Where a steel rod slides through the lid of a cold well, room air gets in round it. Close that gap.

- The rod is 10 mm across, smooth, and slides up to 50 mm through the lid.
- It passes a 13 mm hole in the lid's body and a 15 mm hole in the cover above.
- Between the two is a round pocket, 24.5 mm wide and 1.5 mm deep, concentric with both holes.
- The rod may stand up to 1.5 mm off centre in any direction.
- The lid must fall shut under its own weight, so there must be next to no friction.
- It is damp and cold there, and food is close by. No grease.
- There are four rods in a robot: 40 pieces a year.

A lip that grips the rod would hold the lid up, so I use a loose flat ring that floats with the rod. It is cut by laser from 1 mm acetal sheet, which slides dry on steel and takes up little water.

The bore is 10.5 mm, which leaves 0.25 mm round the rod: not airtight, but far less than the 1.5 mm gap without it. The outside is 20 mm. With the rod 1.5 mm off centre and the bore's play used up, the ring lies 1.75 mm to one side. Its edge then still overlaps the 15 mm hole by 10 − 1.75 − 7.5 = 0.75 mm. On the other side it reaches 11.75 mm from the centre, inside the pocket's 12.25 mm. At 1 mm thick it has 0.5 mm of height to move freely.

The part in build123d (millimetres):

```python
"""Hanger seal. Floats in its pocket under the lid's cover, and closes the gap round a hanger."""

from build123d import *

HANGER_D = 10
SEAL_D = 20
SEAL_T = 1


def turned(profile):
    """A body of revolution about z through points (radius, z)."""
    with BuildSketch(Plane.XZ) as half:
        Polygon(*profile, align=None)
    revolve(half.sketch, Axis.Z)


def round_part(profile):
    with BuildPart() as part:
        turned(profile)
    return part.part


d = SEAL_D
bore = HANGER_D + 0.5
z0 = 0
z1 = SEAL_T

result = round_part([(bore / 2, z0), (d / 2, z0), (d / 2, z1), (bore / 2, z1)])
```
